A steel piston, 17.6 mm in diameter, slides in an 18 mm aluminium bore and must never touch it. Near each end it has a groove 2.5 mm wide with a 16 mm floor, and the part I need from you goes there. Rack teeth on the piston's side push it against the bore, with up to about 65 N at one groove. It moves at 63 mm/s on average and about twice that at the end of a stroke, 26.5 mm each way. Air pressure is held by a separate seal further out, so nothing has to be airtight here. There is a little grease, put in once. The part goes on over the piston's end by hand, without heating. Four go into each rotary table, which makes 80,000 a year.

Acetal slides well on aluminium with little grease and moulds accurately, so at 80,000 a year this is a small injection moulding.

The ring is 16 mm inside and 17.85 outside. It stands 0.125 mm proud of the steel all round, which keeps the piston off the bore even when it is pushed hard to one side. The remaining 0.15 mm of play in the bore keeps it from binding. At 2.3 mm wide it has 0.2 mm of end play in the groove, and 65 N over 2.3 x 18 mm is only 1.6 MPa.

A closed ring wouldn't pass over the 17.6 mm land. A 1 mm split lets it spring open by hand and close in the groove, and also gives the plastic room to grow when warm. The split costs nothing here, since the ring doesn't hold air. The gate is opposite the split, so the two flow paths are equal.

The model, in build123d:

```python
"""Wear ring."""

from build123d import *

BORE_D = 18
WEAR_GROOVE_D = 16
WEAR_D, WEAR_W, WEAR_SPLIT = BORE_D - 0.15, 2.3, 1
UP = (Align.CENTER, Align.CENTER, Align.MIN)


def ring(bore, outside, height):
    with BuildPart(mode=Mode.PRIVATE) as part:
        Cylinder(outside / 2, height, align=UP)
        Hole(bore / 2)
    return part.part


with BuildPart() as wear:
    add(ring(WEAR_GROOVE_D, WEAR_D, WEAR_W))
    Box(WEAR_D, WEAR_SPLIT, WEAR_W, align=(Align.MIN, Align.CENTER, Align.MIN), mode=Mode.SUBTRACT)

result = wear.part
```
